We need the front of a leg for a floor-standing laser cutter; a machine has two legs, so 800 a year. Each leg is a closed box, 380 mm high and 50 mm wide, and nobody can reach inside it once it is joined.

Measure back from the leg's front plane and down from its top. Two side sheets stand 47.6 mm apart and will be cut to your profile. The top and bottom plates end just behind the front plane, against your part. Halfway down, a cross rail ties the legs together: its 75 mm high web bears on your part 70 mm behind the front plane, centred 190 mm down, with M6 screws from the front at 166 and 214 mm.

The loaded machine weighs up to 150 kg, so a leg carries 150 x 9.81 / 2 = 740 N.

The rail wants a flat seat 70 mm back, while the leg's ends stay at the front plane. One strip does both: 1.2 mm DC01, laser-cut 47.6 mm wide to fit between the sides, bent, and powder-coated after welding.

From each end the strip runs 60 mm straight, turns inward at 70 degrees to the vertical, and curves into the upright waist on a 92 mm radius. That leaves a flat 80 mm high for the 75 mm web. With a 100 mm radius the flat would shrink to 69 mm, and the rail would ride on the curves.

Two 8 mm holes, 48 mm apart, take M6 weld nuts on the inner face, because nobody can hold a loose nut in the closed leg. Threads cut in the sheet itself would have little more than one turn.

The part in build123d (millimetres):

```python
"""Leg front."""

import math
from build123d import *

SHEET = 1.2
WELD_NUT_HOLE = {5: 7, 6: 8, 8: 10.5, 10: 12.5}
BOTTOM = 450
LEG_WIDTH, LEG_BOTTOM, LEG_TOE = 50, 70, 60
LEG_HEIGHT = BOTTOM - LEG_BOTTOM
WAIST, WAIST_ANGLE, WAIST_RADIUS = 70, 70, 92
CROSS_RAIL_SCREWS = 48
CUT = Mode.SUBTRACT


def pair(span, mid=0):
    return [mid - span / 2, mid + span / 2]


def grid(us, vs):
    return [(u, v) for u in us for v in vs]


def outline(points):
    """A polygon; a third number rounds that corner."""
    turning = sum(a[0] * b[1] - b[0] * a[1] for a, b in zip(points, [*points[1:], points[0]]))
    with BuildSketch() as sketch:
        Polygon(*[p[:2] for p in (points if turning > 0 else points[::-1])], align=None)
        for u, v, radius in (p for p in points if len(p) == 3):
            fillet(sketch.vertices().sort_by_distance((u, v, 0))[0], radius)
    return sketch.sketch


def circles(points, d):
    with BuildSketch() as sketch:
        with Locations(*points):
            Circle(d / 2)
    return sketch.sketch


def shifted(points, distance):
    """The line through the points, moved to its left."""
    ways = [(Vector(b[:2]) - Vector(a[:2])).normalized() for a, b in zip(points, points[1:])]
    moved = []
    for p, a, b in zip(points, [ways[0], *ways], [*ways, ways[-1]]):
        mitre = (a + b) * (distance / (1 + a.dot(b)))
        moved.append((p[0] - mitre.Y, p[1] + mitre.X))
    return moved


def folded(points, thick=SHEET):
    """The section of a bent sheet that lies to the left of the points. The inside radius is one thickness, or a point's third number."""
    other = shifted(points, thick)
    near, far = [points[0]], [other[0]]
    for a, p, b, q in zip(points, points[1:], points[2:], other[1:]):
        radius = p[2] if len(p) == 3 else thick
        left = (p[0] - a[0]) * (b[1] - p[1]) > (p[1] - a[1]) * (b[0] - p[0])
        near.append((*p[:2], radius + thick * left))
        far.append((*q, radius + thick * (not left)))
    return outline([*near, points[-1], other[-1], *far[::-1]])


def pad(axis, sketch, start, end, mode=Mode.ADD):
    """Extrudes a sketch between two stations of an axis. The sketch is in y, z for "x"; x, z for "y"; x, y for "z"."""
    plane, way = {"x": (Plane.YZ, Vector(1, 0, 0)), "y": (Plane.XZ, Vector(0, 1, 0)), "z": (Plane.XY, Vector(0, 0, 1))}[axis]
    extrude(Pos(way * min(start, end)) * (plane * sketch), abs(end - start), dir=way, mode=mode)


def pocket(axis, sketch, start, end):
    pad(axis, sketch, start, end, CUT)


def drill(axis, points, d, start, end):
    pocket(axis, circles(points, d), start, end)


def leg_front_line():
    """The waisted front of a leg from top to bottom, about its middle height."""
    toe = LEG_HEIGHT / 2 - LEG_TOE
    hollow = toe - WAIST / math.tan(math.radians(WAIST_ANGLE))
    return [(0, LEG_HEIGHT / 2), (0, toe), (WAIST, hollow, WAIST_RADIUS), (WAIST, -hollow, WAIST_RADIUS), (0, -toe), (0, -LEG_HEIGHT / 2)]


with BuildPart() as part:
    pad("x", folded(leg_front_line()), *pair(LEG_WIDTH - 2 * SHEET))
    drill("y", grid([0], pair(CROSS_RAIL_SCREWS)), WELD_NUT_HOLE[6], WAIST, WAIST + SHEET)

result = part.part
```
